Two of these face each other in every slider, one on the ball screw and one on the stepper motor that drives it. A polyurethane spider sits between them. It has an 8.4 mm core, bored 5.6 mm to clear the tip of the motor's shaft, and four crossed legs, 3.2 mm wide, 5.2 mm long along the axis and 15.4 mm across the tips. There must be no free play, and the motor must pull straight off with its own hub.

Both shafts are 4.98 mm thick, with a flat 2 mm from the axis. Measured from the face of the screw's lock nut, the screw's end runs from 0.5 to 5.5 mm. The motor's shaft runs from 8.5 mm to the motor's pilot at 16.5 mm. Everything turns inside a 22 mm bore.

Expect 0.09 N m either way, 2,400 rpm and a stall at each homing, at 5 to 40 °C. We need 20,000 hubs a year.

With no free play allowed, the jaws have to squeeze the spider. Neighbouring jaws stand 3 mm apart and the legs are 3.2 mm wide. Each hub has two jaws, so one piece serves both shafts and the pair parts with a straight pull.

Two 5 mm bases, 5 mm jaws and a 0.5 mm end gap add up to 15.5 mm. That leaves 0.5 mm at each end of the 16.5 mm space.

The hub is turned from 6061-T6 and its 5 mm bore is reamed. Aluminium is enough, since the torque adds only 0.09/(2 × 0.006) = 7.5 N to the squeeze on each jaw. The jaws are milled from the open end. The 9 mm hole between them clears the spider's 8.4 mm core.

An M2.5 set screw bears on the shaft's flat. The 16 mm diameter gives it 5.5 mm of thread, so a 5 mm screw ends 1 mm below the surface.

The model, in OpenSCAD:

```openscad
// Coupling hub.

$fn = 96;

SHAFT_D = 5;
HUB_D = 16;
HUB_L = 5;
JAW_L = 5;
JAW_BORE = 9;
LEG_W = 3;
SCREW_D = 2.5;
eps = 0.01;

module jaw_profile() {
    difference() {
        intersection() {
            circle(d = HUB_D);
            for (a = [0, 180])
                rotate(a)
                    translate([LEG_W / 2, LEG_W / 2])
                        square(HUB_D);
        }
        circle(d = JAW_BORE);
    }
}

difference() {
    union() {
        cylinder(d = HUB_D, h = HUB_L);
        translate([0, 0, HUB_L - eps])
            linear_extrude(JAW_L + eps)
                jaw_profile();
    }

    // Shaft bore
    translate([0, 0, -eps])
        cylinder(d = SHAFT_D, h = HUB_L + JAW_L + 2 * eps);

    // Set screw hole, from the +x side into the bore
    translate([0, 0, HUB_L / 2])
        rotate([0, 90, 0])
            cylinder(d = SCREW_D, h = HUB_D / 2 + eps);
}
```
